This body joins a key lock to the rotary switch behind it, in a dashboard. z runs back from its front face; angles run clockwise for the driver.

- Panel 1–2 mm, hole 22.3 mm, flats 20.2 mm apart at 90° and 270°; an M22 × 1 ring clamps from the front, with a 1.5 mm seal behind the panel.
- Lock plug 13.85 mm, z 0–17.6. Four wafers, 5.4 mm wide, z 2.7–12, spring out 1.5 mm at 0° to block it; a key can push them out at 180°.
- Rotor lobe, 10 mm wide, radius 15.2, z 34–36: stops at 0° and 75° under 2 N·m.
- Two sprung 7 mm balls, at 0° and 180° when the key is at 0°, z 31.2, centres at radius 12.3: a click midway between 0° and 50°, lifting them under 3 mm.
- Lever tab, 3 mm wide, radius 14, z 21.3–26.3: halts at 318°.
- Terminal base, flange 33.8 mm, z 39.8–42.4: closed in permanently, located at 28°, 140° and 252°.

Limit behind the panel: 40 mm diameter. 100,000 a year.

Stops, click humps and wafer channels can all run along the axis, so one zinc die casting forms them with cores from both ends. Only the M22 × 1 nose and the 14 mm bore are machined afterwards; chrome plating follows.

- The nose has flats 20 mm apart, 0.2 mm less than the panel's.
- Two channels, 6.6 mm wide and 8.6 mm from the axis at the mouth, receive the wafers and leave about 1.8 mm of wall under the thread relief.
- One rib serves twice: one side stops the rotor at 0°, the other the lever at 318°. A second rib stops the rotor at 75°, with 2,000 / 13.1 = 153 N on it.
- Humps with 19° flanks lift the balls 2.7 mm.
- Body walls are 2 mm, and pockets beside the channels save zinc.
- The 0.8 mm rim is cast straight and rolled over the flange last. Three teeth locate the base; their unequal spacing allows one position.

The part in FreeCAD (millimetres):

```python
"""Housing."""

import FreeCAD as App
import Part
from FreeCAD import Vector
from math import cos, pi, radians, sin, tan

ON, START = 50, 75  # key angles from OFF
DRAFT = 1
EDGE = 0.4
SLOPE = tan(radians(DRAFT))
NECK_D, NECK_Z = 25.6, 7.6
STEP_D, STEP_Z = 30.4, 12.8
BODY_D, BODY_Z, BODY_EDGE, BODY_TAPER, SEAM_Z = 36, 17.6, 1.8, 0.25, 41
RIM_BORE, RIM_WALL, ROLL_R, ROLL_Z = 34, 0.8, 1, 41.4
NOSE_D = 22
NOSE_CHAMFER = 0.7
NOSE_FLATS = 20
RELIEF_D, RELIEF_Z = 20.6, 6.1  # thread relief, which also seats the sealing washer
WALL, ROOM_TAPER, SEAT_Z = 2, 0.45, 39.8
SHOULDER_Z, FLOOR_Z = BODY_Z + WALL, STEP_Z + WALL
BORE_D, BARREL_D, BARREL_END = 14, 18, 17.6  # the lock's barrel
CHANNEL_W, CHANNEL_R, CHANNEL_END = 6.6, 8.6, 13
RECESS_R, POCKET_R, POCKET_W, POCKET_ARC, POCKET_Z = 12.3, 10.2, 1.9, 100, 9.6  # coring in step and neck
STOP_R, STOP_W, STOP_END = 12.6, 3, 36.3  # end stops; the back of the one at OFF halts the return lever
TOOTH_W, TOOTH_H = 3, 1.3  # teeth that key the base
DISC_END = 36
ARM_W = 10
BALL_D, BALL_Z, DETENT_TURNS = 7, 31.2, [0, 180]
BALL_X = (BODY_D - BALL_D) / 2 - WALL - ROOM_TAPER * (SEAT_Z - BALL_Z) / (SEAT_Z - SHOULDER_Z)
HUMP_FLANK, CREST_R, HUMP_END = 19, 0.6, 33.5
HUMP_X = (BALL_X * cos(radians(ON / 2 + HUMP_FLANK)) + BALL_D / 2) / cos(radians(HUMP_FLANK))
LEVER_T = 1
LEVER_Z = 25.3
LEVER_ANGLE = 268
TAB_W = 3
TAB_H = 5
BATTERY, POST_SPREAD = 140, 112  # the middle tooth's angle, in line with the battery terminal, and the step to the tooth on either side

ORIGIN, X_AXIS, Z_AXIS = Vector(0, 0, 0), Vector(1, 0, 0), Vector(0, 0, 1)


def outline(*corners):
    """A wire through corners (x, y), rounded where one is (x, y, radius)."""
    points = [Vector(corner[0], corner[1], 0) for corner in corners]
    bends = []
    for i, corner in enumerate(corners):
        point = points[i]
        if len(corner) == 3:
            radius = corner[2]
            back = (points[i - 1] - point).normalize()
            ahead = (points[(i + 1) % len(points)] - point).normalize()
            half = back.getAngle(ahead) / 2
            inward = (back + ahead).normalize()
            bends.append((point + back * (radius / tan(half)),
                          point + inward * (radius / sin(half) - radius),
                          point + ahead * (radius / tan(half))))
        else:
            bends.append((point,))
    edges = []
    for previous, bend in zip(bends[-1:] + bends[:-1], bends):
        edges.append(Part.LineSegment(previous[-1], bend[0]).toShape())
        if len(bend) == 3:
            edges.append(Part.Arc(*bend).toShape())
    return Part.Wire(edges)


def block(x1, x2, y1, y2, z, height, draft=DRAFT):
    """A block on z whose four sides lean inwards by the draft."""
    inset = height * tan(radians(draft))
    wedge = Part.makeWedge(x1, 0, -y2, -y2 + inset, x1 + inset, x2, height, -y1, -y1 - inset, x2 - inset)
    return wedge.rotated(ORIGIN, X_AXIS, 90).translated(Vector(0, 0, z))


def wafer_channels():
    """Two opposed channels, open to the front, in which the wafers block the plug."""
    cone = Part.makeCone(CHANNEL_R, CHANNEL_R - CHANNEL_END * SLOPE, CHANNEL_END).rotated(ORIGIN, Z_AXIS, 90)
    channels = cone.common(block(-NOSE_D / 2, NOSE_D / 2, -CHANNEL_W / 2, CHANNEL_W / 2, 0, CHANNEL_END))
    end_edges = [edge for edge in channels.Edges if edge.BoundBox.ZMin > CHANNEL_END - EDGE]
    return channels.makeFillet(EDGE, end_edges)


def nose_flats():
    """What two flats take off the nose; they keep the switch from turning in the dashboard."""
    near, far = NOSE_FLATS / 2 - NECK_Z * SLOPE, NOSE_FLATS / 2 + WALL + NECK_Z * SLOPE
    return [block(-NOSE_D / 2, NOSE_D / 2, y1, y2, 0, NECK_Z) for y1, y2 in ((near, far), (-far, -near))]


rolled = True

nose, neck, step, body, barrel, rim = (d / 2 for d in (NOSE_D, NECK_D, STEP_D, BODY_D, BARREL_D, RIM_BORE))
outside = [(nose - NOSE_CHAMFER, 0), (nose, NOSE_CHAMFER), (nose, RELIEF_Z), (RELIEF_D / 2, RELIEF_Z), (RELIEF_D / 2, NECK_Z),
           (neck - 0.1, NECK_Z), (neck, STEP_Z, EDGE), (step - 0.1, STEP_Z, EDGE), (step, BODY_Z, EDGE),
           (body - BODY_TAPER, BODY_Z, BODY_EDGE), (body, SEAM_Z), (rim + RIM_WALL + 0.02, SEAM_Z), (rim + RIM_WALL, ROLL_Z)]
inside = [(rim, ROLL_Z), (rim - 0.05, SEAT_Z), (body - WALL, SEAT_Z), (body - WALL - ROOM_TAPER, SHOULDER_Z, EDGE), (RECESS_R, SHOULDER_Z),
          (RECESS_R - 0.25, FLOOR_Z, EDGE), (barrel + 0.15, FLOOR_Z), (barrel, BARREL_END), (BORE_D / 2, BARREL_END), (BORE_D / 2, 0)]
profile = Part.Face(outline(*outside, *inside)).rotated(ORIGIN, X_AXIS, 90)
housing = profile.revolve(ORIGIN, Z_AXIS, 360)

# rim: cast straight, rolled over the base
if rolled:
    roll_x, roll_outer, diagonal = rim - ROLL_R, ROLL_R + RIM_WALL, cos(pi / 4)
    rim_in, rim_out = Vector(rim, 0, ROLL_Z), Vector(rim + RIM_WALL, 0, ROLL_Z)
    end_out, end_in = Vector(roll_x, 0, ROLL_Z + roll_outer), Vector(roll_x, 0, ROLL_Z + ROLL_R)
    lip = Part.Wire([
        Part.LineSegment(rim_in, rim_out).toShape(),
        Part.Arc(rim_out, Vector(roll_x + roll_outer * diagonal, 0, ROLL_Z + roll_outer * diagonal), end_out).toShape(),
        Part.LineSegment(end_out, end_in).toShape(),
        Part.Arc(end_in, Vector(roll_x + ROLL_R * diagonal, 0, ROLL_Z + ROLL_R * diagonal), rim_in).toShape(),
    ])
else:
    lip_h = pi / 2 * (ROLL_R + RIM_WALL / 2)
    lip_in = lip_h * tan(radians(1.5 * DRAFT))
    lip = Part.makePolygon([Vector(rim, 0, ROLL_Z), Vector(rim + RIM_WALL, 0, ROLL_Z),
                            Vector(rim + RIM_WALL - lip_in, 0, ROLL_Z + lip_h), Vector(rim + lip_in, 0, ROLL_Z + lip_h),
                            Vector(rim, 0, ROLL_Z)])
housing = housing.fuse(Part.Face(lip).revolve(ORIGIN, Z_AXIS, 360))
housing = housing.cut(wafer_channels())
for flat in nose_flats():
    housing = housing.cut(flat)

# coring beside the channels
pocket_in, pocket_out = POCKET_R - POCKET_W / 2, POCKET_R + POCKET_W / 2
pocket_h = FLOOR_Z - POCKET_Z
pocket_inset = pocket_h * tan(radians(2 * DRAFT))
section = Part.makePolygon([Vector(pocket_in, 0, FLOOR_Z), Vector(pocket_out, 0, FLOOR_Z),
                            Vector(pocket_out - pocket_inset, 0, POCKET_Z), Vector(pocket_in + pocket_inset, 0, POCKET_Z),
                            Vector(pocket_in, 0, FLOOR_Z)])
pocket_end = Part.makeCone(POCKET_W / 2 - pocket_inset, POCKET_W / 2, pocket_h, Vector(POCKET_R, 0, POCKET_Z), Z_AXIS, 180)
pocket = Part.Face(section).revolve(ORIGIN, Z_AXIS, POCKET_ARC).multiFuse([
    pocket_end.rotated(ORIGIN, Z_AXIS, POCKET_ARC),
    pocket_end.rotated(Vector(POCKET_R, 0, 0), Z_AXIS, 180),
]).removeSplitter()
for middle in (90, 270):
    housing = housing.cut(pocket.rotated(ORIGIN, Z_AXIS, middle - POCKET_ARC / 2))

# end stops at OFF and START
lobe, tab = ARM_W / 2 - (DISC_END - SHOULDER_Z) * SLOPE, TAB_W / 2 - (LEVER_Z + LEVER_T - TAB_H - SHOULDER_Z) * SLOPE
stop_h = STOP_END - SHOULDER_Z
shoulder = Vector(0, 0, SHOULDER_Z)
ring = Part.makeCylinder(body - WALL / 2, stop_h, shoulder).cut(
    Part.makeCone(STOP_R, STOP_R + stop_h * SLOPE, stop_h, shoulder))
off_stop = block(barrel, body, tab, tab + body, SHOULDER_Z, stop_h).rotated(ORIGIN, Z_AXIS, LEVER_ANGLE + ON).common(
    block(barrel, body, -lobe - body, -lobe, SHOULDER_Z, stop_h))
start_stop = block(barrel, body, lobe, lobe + STOP_W, SHOULDER_Z, stop_h).rotated(ORIGIN, Z_AXIS, START)
for stop in (off_stop, start_stop):
    housing = housing.fuse(ring.common(stop))

# the detent's humps, midway between OFF and ON
hump_h = HUMP_END - SHOULDER_Z
sections = []
for z, crest_r in ((SHOULDER_Z, CREST_R), (HUMP_END, CREST_R - hump_h * SLOPE)):
    crest = HUMP_X - (BALL_Z - z) * SLOPE / cos(radians(HUMP_FLANK))
    hump_y = (body - crest) / tan(radians(HUMP_FLANK))
    sections.append(outline((crest, 0, crest_r), (body, -hump_y), (body, hump_y)).translated(Vector(0, 0, z)))
hump = Part.makeLoft(sections, True, True).common(Part.makeCylinder(body - WALL / 2, hump_h, shoulder))
for turn in DETENT_TURNS:
    housing = housing.fuse(hump.rotated(ORIGIN, Z_AXIS, turn + ON / 2))

# the base fits one way only
tooth = block(body - WALL, body - RIM_WALL, -TOOTH_W / 2, TOOTH_W / 2, SEAT_Z, TOOTH_H, 3 * DRAFT)
for angle in (BATTERY - POST_SPREAD, BATTERY, BATTERY + POST_SPREAD):
    housing = housing.fuse(tooth.rotated(ORIGIN, Z_AXIS, angle))

result = housing.removeSplitter()
Part.show(result)
```
